The lever that links a micro servo to a model aircraft's pushrod. Datum: axis at the horn's underside, z up.
- Fits a glass-filled polyester spline with 20 teeth, 4.6 mm over the tips and 4.15 at the roots, which reaches up to z 2.5. It must sit without play, yet push on by hand.
- Held by a 1.7 mm screw with a head 3.1 mm across.
- The servo's roof lies 0.3 mm below the datum.
- Takes 1 mm pushrod wire at a choice of radii up to 10 mm. The wire may leave toward either side or either end.
- Pull at 10 mm: 7 N steady, 21 N at stall.
- The wire must run well clear of the servo's roof.

Four equal arms give the wire a hole on every side, whichever way it leaves. Each has 1 mm holes at 6, 8 and 10 mm, a close fit on the wire that may need easing with a drill.

PA6 is tough, takes the wire's rubbing and gives a little as it goes over the spline. The socket is 0.04 mm smaller than the spline, so it pushes on snugly, and its mouth is widened as a lead-in. Injection moulding forms the small teeth directly.

The arms are 1.6 mm thick and taper from 5.1 mm at the axis to a round end of 2.25 mm radius. At stall the root sees 21 x 6.9 = 145 N mm, which is about 23 MPa on a section 4.9 mm wide. Small fillets ease the corners between arms.

The 6.2 mm hub lifts the arms 1.9 mm, to 2.2 mm above the roof, so a wire that runs under an arm still clears it by 1.2 mm. A shallow recess takes the screw head, with 0.8 mm of plastic left under it.

CAD program (build123d, mm):

```python
"""Horn. Origin: the underside of the hub."""

import math
from build123d import *

EDGE_R = 0.3
LEAD_IN, SMALL_LEAD_IN = 0.3, 0.15  # the socket's mouth is LEAD_IN long and LEAD_IN wide; SMALL_LEAD_IN is only the default width in mouth()
SPLINE_TEETH = 20
SPLINE_D = 4.6
SPLINE_ROOT_D = 4.15
SPLINE_GRIP = 0.04  # the horn's socket is this much smaller, and pushes on snugly
HORN_HUB_D, HORN_HUB_H, HORN_T = 6.2, 1.9, 1.6
ARM_L, ARM_TIP_R, ARM_ROOT_W, ARM_BLEND_R = 10, 2.25, 5.1, 0.6
HORN_RECESS_D, HORN_RECESS_H = 4.6, 0.2
HORN_SOCKET_H, HORN_HOLE_D = 2.5, 1.9
LINK_D, LINK_RADII = 1, (6, 8, 10)  # for 1 mm pushrod wire
HORN_H = HORN_HUB_H + HORN_T
ON_FLOOR = (Align.CENTER, Align.CENTER, Align.MIN)
HANGING = (Align.CENTER, Align.CENTER, Align.MAX)


def level(z):
    return Plane.XY.offset(z)


def polar(radius, degrees):
    return radius * math.cos(math.radians(degrees)), radius * math.sin(math.radians(degrees))


def spline_outline(z, angle=0.0, grip=0.0):
    step = 360 / SPLINE_TEETH
    tooth = [(SPLINE_ROOT_D, -0.4), (SPLINE_D, -0.12), (SPLINE_D, 0.12), (SPLINE_ROOT_D, 0.4)]
    with BuildSketch(level(z)) as outline:
        Polygon(*[polar((d - grip) / 2, angle + step * (k + share)) for k in range(SPLINE_TEETH) for d, share in tooth], align=None)
    return outline.sketch


def mouth(d, up=True, width=SMALL_LEAD_IN):
    """The lead-in of a hole that opens upward or downward at z = 0."""
    with BuildPart() as cone:
        if up:
            Cone(d / 2 - width / 2, d / 2 + width, 1.5 * LEAD_IN, align=HANGING)
        else:
            Cone(d / 2 + width, d / 2 - width / 2, 1.5 * LEAD_IN, align=ON_FLOOR)
    return cone.part


lean = math.degrees(math.atan2(ARM_ROOT_W / 2 - ARM_TIP_R, ARM_L))
side_x, side_y = polar(ARM_TIP_R, 90 - lean)
with BuildPart() as arm:
    with BuildSketch(level(HORN_HUB_H)):
        with BuildLine():
            Polyline((ARM_L + side_x, -side_y), (0, -ARM_ROOT_W / 2), (0, ARM_ROOT_W / 2), (ARM_L + side_x, side_y))
            ThreePointArc((ARM_L + side_x, side_y), (ARM_L + ARM_TIP_R, 0), (ARM_L + side_x, -side_y))
        make_face()
    extrude(amount=HORN_T, dir=(0, 0, 1))
with BuildPart() as horn:
    with PolarLocations(0, 4):
        add(arm.part)
    fillet(horn.edges().filter_by(Axis.Z).sort_by_distance((0, 0, HORN_H))[:4], ARM_BLEND_R)
    fillet(horn.edges().group_by(Axis.Z)[-1], EDGE_R)
    Cylinder(HORN_HUB_D / 2, HORN_HUB_H, align=ON_FLOOR)
    fillet(horn.edges().group_by(Axis.Z)[0], EDGE_R / 2)
    extrude(spline_outline(0, grip=SPLINE_GRIP), HORN_SOCKET_H, mode=Mode.SUBTRACT)
    add(mouth(SPLINE_ROOT_D, up=False, width=LEAD_IN), mode=Mode.SUBTRACT)
    with Locations((0, 0, HORN_H)):
        CounterBoreHole(HORN_HOLE_D / 2, HORN_RECESS_D / 2, HORN_RECESS_H)
        for radius in LINK_RADII:
            with PolarLocations(radius, 4):
                Hole(LINK_D / 2)

result = horn.part
```
